Inside a soldering gun, one conductor must pass through a transformer core and return over its top, joining two barrels into a single turn for 430 A, a minute at a time, with at most 0.13 milliohm. Take x from the core's front face and y from the lower barrel's axis. The barrels end in flats from x -21.5 to -14, about 15 mm wide, with upper faces at y 5 and 17.5. The core is 70 mm long, with its axis at y 2, an 18 mm bore and its top at y 20.9; the primary winding and its insulation fill the bore up to y 5. The core is a roll of steel strip, spun in through the turn once the barrels are brazed on. A 0.5 mm insulating strip goes between core top and conductor. The housing's roof is at y 24.4, and 9 mm is free behind the core up to y 17, less above, where the wall slopes forward.

Only 3.5 mm is left between core and roof, so the conductor has to be flat. Copper bar 12 x 2.5 mm fits there, with 0.6 mm below it for the insulating strip and 0.4 mm above. It also clears the round bore, where its upper corners lie 8.1 mm from the core's axis.

About 0.2 m of it has 0.0172 x 0.2 / 30 = 0.115 milliohm at 20 °C. At 430 A that makes 21 W in some 55 g of copper, a rise of about 1 °C a second, which is bearable for a minute. But 60 °C warmer the bar has 0.115 x (1 + 0.0039 x 60) = 0.142 milliohm, 9% over the limit. So the strap is wider. The bore lets it be 13 mm wide, with its corners 8.5 mm from the core's axis, but that alone ends a minute begun at 20 °C at 0.129 milliohm, and one begun much warmer over the limit. So it is also 18 mm wide for 70 mm over the core, where the roof is 20 mm wide, and is cut from sheet. It has 0.0172 x (0.13 / 32.5 + 0.07 / 45) = 0.096 milliohm at 20 °C and 0.096 x (1 + 0.0039 x 85) = 0.128 milliohm when 85 °C warmer. At 430 A that makes 18 to 24 W in some 68 g of copper, a rise of less than 1 °C a second, so it is enough for a minute begun at 45 °C.

The strap is bent to a U with an 8.2 mm mean radius, which passes the core's rear edge and ends 8 mm behind it. A step in the upper leg brings it down to its barrel. Each end laps its flat by 7.5 mm, three thicknesses, for brazing.

CAD program (OpenSCAD, mm):

```openscad
/*
Secondary strap. The flat part of the secondary, through the core and back over it.

x is 36 more here than in the brief: the core's front face lies at x = 36. y is the same.
*/

$fn = 96;

BARREL_D = 10;
BARREL_PITCH = 12.5;
BARREL_X = -42.5;
BARREL_L = 64.5;
FLAT_L = 7.5;
STRAP_T = 2.5;
STRAP_W = 13;
STRAP_R = 5;
STRAP_JOG = [25, 30.5];
STRAP_REAR = 104.5;
WIDE_W = 18;  // wider over the core, on the flat between the jog and the rear bend
WIDE_X = [33.5, 103.5];
CORE_Y = 2;
CORE_BORE = 18;
CORE_T = 0.5;
CORE_PITCH = 0.52;
CORE_TURNS = 19;
CORE_ROOM = 0.6;  // between core top and strap, for spinning the core's roll in; the insulating strip is slid in afterwards
CORE_TOP = CORE_Y + CORE_BORE / 2 + (CORE_TURNS - 1) * CORE_PITCH + CORE_T;

lap_x = BARREL_X + BARREL_L - FLAT_L;
low = (BARREL_D + STRAP_T) / 2;
high = CORE_TOP + CORE_ROOM + STRAP_T / 2;

lap_y = low + BARREL_PITCH;
slope = atan2(high - lap_y, STRAP_JOG[1] - STRAP_JOG[0]);
trim = STRAP_R * tan(slope / 2);  // from a corner of the jog to the ends of its bend

function arc(centre, r, from, to) =
    let (n = ceil(abs(to - from) * $fn / 360))
    [for (i = [0:n]) let (a = from + (to - from) * i / n) centre + r * [cos(a), sin(a)]];

// the strap's middle line, moved inwards by inset
function strap_path(inset) = concat(
    [[lap_x, low + inset]],
    arc([STRAP_REAR, (low + high) / 2], (high - low) / 2 - inset, -90, 90),
    arc([STRAP_JOG[1] + trim, high - STRAP_R], STRAP_R - inset, 90, 90 + slope),
    arc([STRAP_JOG[0] - trim, lap_y + STRAP_R], STRAP_R + inset, slope - 90, -90),
    [[lap_x, lap_y - inset]]
);

module strap_profile() {
    inner = strap_path(STRAP_T / 2);
    polygon(concat(
        strap_path(-STRAP_T / 2),
        [for (i = [len(inner) - 1:-1:0]) inner[i]]
    ));
}

module strap() {
    linear_extrude(STRAP_W, center = true)
        strap_profile();
}

module wide() {
    linear_extrude(WIDE_W, center = true)
        intersection() {
            strap_profile();
            translate([WIDE_X[0], high - STRAP_T])
                square([WIDE_X[1] - WIDE_X[0], 2 * STRAP_T]);
        }
}

union() {
    strap();
    wide();
}
```
